- Twelve M8 screws clamp a robot's cast shoulder to its main gearbox. This part lies under their heads and protects the casting.
- Screw circle: 104 mm, first screw at 15°, then every 30°. Heads are 13 mm across.
- Preload: 18 kN in each screw. The joint turns the whole arm by friction, so preload must not fade.
- Casting: aluminium that yields at about 180 MPa, 14 mm thick here, with 9 mm screw holes.
- Screws are 30 mm long; the gearbox threads are 14 mm deep.
- Seat: a flat recess 121 mm across, with a 70 mm hole in the middle for cables.
- It goes in through an opening 140 mm across.
- 1,500 a year, dry side of the gearbox.

A bare 13 mm head over a 9 mm hole bears on 69 mm², so 18 kN presses with 260 MPa. The aluminium would creep and the preload would go. Through 3 mm of steel the load spreads to about 19 mm along the ring and 16 across it, or 200 mm², and the pressure falls to 90 MPa.

Twelve loose washers could do that too, but one could drop down the cable hole. One ring carries all twelve holes and cannot be forgotten under a single screw. It is 120 mm outside, to fit the recess, and 88 inside, which leaves 3.5 mm of steel on each side of the 9 mm holes.

With 3 mm of ring and 14 of casting, the screws enter the threads by 13 mm and stop 1 short of the bottom. S355 is laser-cut flat, tumbled so that no burr digs in, and zinc-plated.

CAD program (CadQuery, mm):

```python
"""Clamp ring 1."""

import math
import cadquery as cq

CLEAR = {3: 3.4, 4: 4.5, 5: 5.5, 6: 6.6, 8: 9}


def ring(circle, count, start=0, centre=(0, 0)):
    """Spots on a bolt circle."""
    turns = [math.radians(start + 360 * k / count) for k in range(count)]
    return [(centre[0] + circle / 2 * math.cos(t), centre[1] + circle / 2 * math.sin(t)) for t in turns]


OUTPUT_1_SCREWS = ring(104, 12, 15)
CLAMP_RINGS = {1: (88, 120, 3), 2: (80, 112, 3), 3: (46, 71, 2), 4: (46, 66, 2)}


def make_clamp_ring(axis, spots, size):
    """Spreads the load of a reducer's output screws over the casting."""
    bore, d, thick = CLAMP_RINGS[axis]
    return (
        cq.Workplane("XY")
        .circle(d / 2)
        .circle(bore / 2)
        .extrude(thick)
        .pushPoints(spots)
        .circle(CLEAR[size] / 2)
        .cutThruAll()
    )


result = make_clamp_ring(1, OUTPUT_1_SCREWS, 8)
```
